The lower front of a floor-standing autoclave needs a cover that a service engineer can take off. Measure x from the centre line, y from the rear wall and z from the floor, all in mm.

- Two corner strips stand either side. Their returns face each other at x ±210 and run from y 723 to 745, with 3.2 mm pilot holes at y 732, z 85 and 630 for 4.2 mm tapping screws.
- The cabinet's lower edge is at z 65.
- A fascia covers the front from z 603 up to 746. Its inside follows a bow of about 770 mm radius and reaches y 783 in the middle.
- The panel should follow that bow, and no screw may show from the front.
- It is wiped with wet cloths.
- The fascia comes off first.

I want one piece of sheet with no visible fixing. The panel is 1.2 mm 304, cut flat, then bowed and bent, with a return down each side.

Over the returns it measures 420 mm, the distance between the strips, so the screws pull face against face. They go in from inside the returns through 4.5 mm holes. The lower pair is reached from below, the upper pair over the top edge once the fascia is off.

The bow has a 770 mm radius and brings the middle to y 779, about 4 mm behind the fascia all the way across. It also stiffens a thin sheet that would drum if it were flat.

The panel is 583 mm high, from z 65 to 648. Its top 45 mm tucks behind the fascia, which hides both the cut edge and the upper screws.

CAD program (CadQuery, mm):

```python
"""Front panel. Here z = 0 is its lower edge, 65 mm above the floor; x and y are the brief's."""

from math import asin, cos, sin, tan
import cadquery as cq

HALF = 305
SKIRT = 65
PANEL_T = 1.2
LIP = 22
BOW_R = 770
STRIP_Y = 745
DOOR_Y = 750
FASCIA_Z = 603
BOX_HALF = 210
DOOR_TOP, DOOR_SCREW_Y, DOOR_SCREW_Z = FASCIA_Z + 45, STRIP_Y - 13, (85, 630)  # reached from below, and over the top with the fascia off
CLEAR = 4.5


def bowed(half, y, back, height, inset=0):
    """A block with a bowed front and rounded corners, its sides and front set in by inset."""
    slope = asin((half - 12) / BOW_R)
    rise = half * tan(slope)
    bend = 2 * PANEL_T
    bend_x, bend_y = half - bend, y - bend * (1 - sin(slope)) / cos(slope)
    bow_y = y + rise - BOW_R / cos(slope)
    side = half - inset
    corner_x = bend_x + (bend - inset) * sin(slope)
    corner_y = bend_y + (bend - inset) * cos(slope)
    bow_end_x = (BOW_R - inset) * sin(slope)
    bow_end_y = bow_y + (BOW_R - inset) * cos(slope)
    return (
        cq.Workplane("XY")
        .moveTo(side, back)
        .lineTo(side, bend_y)
        .tangentArcPoint((corner_x, corner_y), relative=False)
        .lineTo(bow_end_x, bow_end_y)
        .threePointArc((0, bow_y + BOW_R - inset), (-bow_end_x, bow_end_y))
        .lineTo(-corner_x, corner_y)
        .tangentArcPoint((-side, bend_y), relative=False)
        .lineTo(-side, back)
        .close()
        .extrude(height)
    )


panel = bowed(BOX_HALF, DOOR_Y, STRIP_Y - LIP, DOOR_TOP - SKIRT).cut(
    bowed(BOX_HALF, DOOR_Y, STRIP_Y - LIP, DOOR_TOP - SKIRT, PANEL_T)
)
screws = (
    cq.Workplane("YZ")
    .pushPoints([(DOOR_SCREW_Y, z - SKIRT) for z in DOOR_SCREW_Z])
    .circle(CLEAR / 2)
    .extrude(HALF, both=True)
)

result = panel.cut(screws)
```
